- Sound lining for the inside of a flat steel end panel on a machine enclosure; the panel is 845 mm high.
- Datum: the panel's lower edge, its vertical middle line and its inner face.
- Steel strips with screw nuts run up both sides, starting 668 mm from the middle line.
- A folded rail, 30 mm deep, lies behind each joint between panels and reaches 32 mm past it.
- The panel comes off for service, and the lining comes with it.
- Air at about 75 °C passes. On the upper panel a silencer at 350 °C stands about 340 mm away, behind two steel baffles. They start 287 mm above that panel's lower edge; below them the silencer's underside is in open view.
- 300 a year, two to a machine.

A plain block does this job: foam slab 50 mm thick, cut on a band saw and glued to the panel, so that it leaves with it. No tool is needed, and the same block fits both panels.

Its width is 1,324 mm, which stays 6 mm clear of the nut strips on each side. Its height is 775 mm, with a margin of 35 mm at top and bottom. That clears the rails behind the joints by 3 mm, so the lining never holds the panel off its seat.

The bare margins are the price: about 8% of the panel's height is unlined. Heat is the open point. The baffles shade the upper block from the silencer only from 287 mm above the panel's lower edge. Most of the 250 mm of foam below that sees the silencer's underside, and so does the lower block. The foam's temperature has to be measured on both blocks in the first load test, above all at the foot of the upper one.

The model, in FreeCAD:

```python
"""Front lining.

x runs inward from the panel's outer face, so the datum, its inner face, lies at x = SHEET.
"""

import FreeCAD as App
import Part
from FreeCAD import Vector

SHEET = 2
LINING_T = 50
LINING_EDGE = 35
END_PANEL_H = 845
END_INSIDE = 662

result = Part.makeBox(
    LINING_T,
    2 * END_INSIDE,
    END_PANEL_H - 2 * LINING_EDGE,
    Vector(SHEET, -END_INSIDE, LINING_EDGE),
)
Part.show(result)
```
